Pilots of a spraying drone see ahead through a small camera of up to 100 g, carried under the nose by this part.

- Datum: the middle of the nose cover's front face, at its lower edge; x across, y aft, z up.
- The face leans back 1° from the vertical.
- Two M4 threads lie behind the cover at x = ±12 mm, z = 14 mm, entered from the front.
- The space below z = 0 is free, also behind the face.
- The camera is fixed from below by two M3 screws at x = ±10 mm, y = 13 mm, and is removed now and then for cleaning.
- No screw head may stand out in front.
- Rotor vibration, sun and spray.
- 400 a year.

The threads are in front and the camera's screws come from below, so the part is an L: a plate on the nose and a foot that reaches back under the cover. Printing it in PA12 powder gives both, with sunk screw seats, and needs no mould for 400 small pieces a year.

The plate is 48 mm wide and about 6 mm thick at the screws. Its back follows the cover's 1° lean, so it lies flat and the screws don't bend it. Each screw sits in a 2 mm recess with a countersink below, which keeps its head behind the front face.

The foot is 3 mm thick and grows to a 7 mm pad where the camera is fixed. Two 4 mm holes there take threaded M3 inserts, because threads cut in nylon would wear with repeated removal. The front face's top and bottom edges have 1 mm radii.

The part in CadQuery (millimetres):

```python
"""Camera mount. Its back lies against the nose; the camera is screwed up into the inserts in the foot under the hem.
The brief's datum, on the cover's face at its hem, lies at (0, -261.3, -40) here; the axes point the same way."""

import math
import cadquery as cq


def tan(degrees):
    return math.tan(math.radians(degrees))


CLEAR = {3: 3.4, 4: 4.5, 5: 5.5}  # clearance holes for metric screws
HOOD_DRAFT = 1
HOOD_TOP = 34
HOOD_HEM = -40
HOOD_END = 260
CAMERA_W, CAMERA_T, CAMERA_TOP, CAMERA_SCREW, CAMERA_SINK = 48, 6, -12, (12, -26), 9
CAMERA_TAIL, CAMERA_RECESS, CAMERA_PINHOLE = 10, 2, (20, -16, 2)  # the recesses are drawn out toward the middle
CAMERA_FOOT, CAMERA_FOOT_T, CAMERA_PAD, CAMERA_HOLES, INSERT = 26, 3, (14, 7), 20, (4, 4)  # a pad with two M3 inserts
FLOOR_INSET = 1.3


def hood_stand_off(z):
    """From the front of the sheet that holds the M4 threads to the cover's outside, at the height z."""
    return FLOOR_INSET + (HOOD_TOP - z) * tan(HOOD_DRAFT)


def teardrop(workplane, r, tail):
    """A circle of radius r, drawn out to a point at the distance tail."""
    x, y = r * r / tail, r * math.sqrt(1 - (r / tail) ** 2)
    return workplane.moveTo(x, y).threePointArc((-r, 0), (x, -y)).lineTo(tail, 0).close()


CAMERA_FRONT = FLOOR_INSET - HOOD_END - hood_stand_off(CAMERA_SCREW[1]) - CAMERA_T
CAMERA_INSERTS = [(sx * CAMERA_HOLES / 2, CAMERA_FRONT + CAMERA_FOOT - CAMERA_PAD[0] / 2) for sx in (1, -1)]

back, low, pad = -HOOD_END + FLOOR_INSET, HOOD_HEM - CAMERA_FOOT_T, HOOD_HEM - CAMERA_PAD[1]
heel = CAMERA_FRONT + CAMERA_FOOT
side = [(CAMERA_FRONT, low), (heel - CAMERA_PAD[0], low), (heel - CAMERA_PAD[0], pad), (heel, pad), (heel, HOOD_HEM),
        (back - hood_stand_off(HOOD_HEM), HOOD_HEM), (back - hood_stand_off(CAMERA_TOP), CAMERA_TOP), (CAMERA_FRONT, CAMERA_TOP)]
mount = (
    cq.Workplane("YZ")
    .polyline(side)
    .close()
    .extrude(CAMERA_W / 2, both=True)
    .edges("|X")
    .edges("<Y")
    .fillet(1)
)

# recesses with walls at 45 degrees
r = CAMERA_SINK / 2 + CAMERA_RECESS + 0.1
floor_r = r - CAMERA_RECESS
face = cq.Plane(origin=(CAMERA_SCREW[0], CAMERA_FRONT, CAMERA_SCREW[1]), xDir=(-1, 0, 0), normal=(0, -1, 0))
mouth = teardrop(cq.Workplane(face), r, CAMERA_TAIL)
recess = teardrop(mouth.workplane(offset=-CAMERA_RECESS), floor_r, CAMERA_TAIL * floor_r / r).loft(ruled=True, combine=False)
mount = mount.cut(recess).cut(recess.mirror("YZ"))

# screw holes, pinholes and inserts
mount = (
    mount.copyWorkplane(cq.Workplane("XZ", origin=(0, CAMERA_FRONT + CAMERA_RECESS, 0)))
    .pushPoints([(sx * CAMERA_SCREW[0], CAMERA_SCREW[1]) for sx in (1, -1)])
    .cskHole(CLEAR[4], CAMERA_SINK, 90, depth=CAMERA_T)
    .copyWorkplane(cq.Workplane("XZ", origin=(0, CAMERA_FRONT, 0)))
    .pushPoints([(sx * CAMERA_PINHOLE[0], CAMERA_PINHOLE[1]) for sx in (1, -1)])
    .hole(CAMERA_PINHOLE[2], CAMERA_T + 1)
    .copyWorkplane(cq.Workplane("XY", origin=(0, 0, HOOD_HEM)))
    .pushPoints(CAMERA_INSERTS)
    .hole(INSERT[0])
)

result = mount
```
